Twelve equal iron teeth, 30° apart, form the stator of a ten-pole servo motor that turns at up to 6000 rpm; this is one of them with its share of the ring, wound before the ring is closed and welded, and 144,000 are needed a year. Together they fit a frame bore of 82 mm with a thin bond line and leave at least 0.5 mm round a 45 mm rotor with 144 mm of magnets; each takes 24 turns of 1.27 mm wire over 0.25 mm film, and on either end an insulator with a 1.85 mm peg at 37.7 mm from the axis. Peak torque puts 69 N across each tooth.

Ten poles at 6000 rpm turn the flux at 500 Hz, so the tooth is a stack of 0.35 mm M270-35A sheets, stamped and interlocked in one die. The stack is 141 mm high, just inside the magnets' length.

The tooth is 6.5 mm wide. The ring behind it carries half the tooth's flux each way and is 3.27 mm thick at the joints, so it is no tighter than the tooth. Between the tips stays a 2.5 mm slot mouth, and the bore of 46.2 mm leaves a 0.6 mm gap.

Each joint is a shallow V, tongue on one side and groove on the other. Its flanks lean 12°, less than the 15° between joint and tooth axis, so even the last wound tooth slides in radially. A notch 0.2 mm deep over each joint keeps the weld seam below the 81.9 mm outside diameter. The slot's corners have a 0.5 mm radius for the film.

The model, in CadQuery:

```python
"""Stator lamination. The interlocked stack of one tooth, along +y, with its share of the yoke: a tongue toward +x and a groove toward -x."""

import math
import cadquery as cq

BORE = 82
STACK = 141
TEETH, STATOR_BORE, STATOR_D = 12, 46.2, BORE - 0.1  # bonded into the frame
TOOTH_W, TOOTH_TIP, TOOTH_ROOT, SLOT_MOUTH = 6.5, 24.2, 36.2, 2.5  # tip and root: from the axis
PEG_Y = 37.7
PEG_HOLE = 2
WELD_NOTCH_D, WELD_NOTCH_H = 3, 0.2  # over each joint of the yoke: the seam stays under the outside diameter
TONGUE_ANGLE = 12  # the flanks of the V in each joint: flatter than half a tooth's pitch, so that the last tooth goes in radially too
LINER_T = 0.25
LINER_R = 0.25


def slope(degrees):
    return math.tan(math.radians(degrees))


def polar(radius, degrees):
    return radius * math.cos(math.radians(degrees)), radius * math.sin(math.radians(degrees))


def turned_by(point, degrees):
    return polar(math.hypot(*point), math.degrees(math.atan2(point[1], point[0])) + degrees)


WELD_NOTCH_R = STATOR_D / 2 - WELD_NOTCH_H + WELD_NOTCH_D / 2

half = 180 / TEETH
tip = (TOOTH_TIP * math.sin(math.radians(half)) - SLOT_MOUTH / 2) / math.cos(math.radians(half))
inner, outer = TOOTH_ROOT / math.cos(math.radians(half)), STATOR_D / 2 - WELD_NOTCH_H
flank = [turned_by((-SLOT_MOUTH / 2, STATOR_BORE / 2 - 1), -half), (tip, TOOTH_TIP), (TOOTH_W / 2, TOOTH_TIP), (TOOTH_W / 2, TOOTH_ROOT)]
joint = [(0, inner), ((outer - inner) / 2 * slope(TONGUE_ANGLE), (inner + outer) / 2), (0, outer), (0, STATOR_D)]
outline = [
    *flank,
    *[turned_by(p, -half) for p in joint],
    *[turned_by(p, half) for p in joint[::-1]],
    *[(-x, y) for x, y in flank[::-1]],
]

stack = cq.Workplane("XY").polyline(outline).close().extrude(-STACK)
for (x, y), radius in zip(flank[1:], (0.3, LINER_T + LINER_R, LINER_T + LINER_R)):
    stack = (
        stack.edges("|Z")
        .filter(lambda e: math.hypot(abs(e.Center().x) - x, e.Center().y - y) < 0.01)
        .fillet(radius)
    )

ring = cq.Workplane("XY").circle(STATOR_D / 2).circle(STATOR_BORE / 2).extrude(-STACK)
peg_hole = cq.Workplane("XY").center(0, PEG_Y).circle(PEG_HOLE / 2).extrude(-STACK)
weld_notches = (
    cq.Workplane("XY")
    .pushPoints([polar(WELD_NOTCH_R, 90 - half), polar(WELD_NOTCH_R, 90 + half)])
    .circle(WELD_NOTCH_D / 2)
    .extrude(-STACK)
)

result = stack.intersect(ring).cut(peg_hole).cut(weld_notches)
```
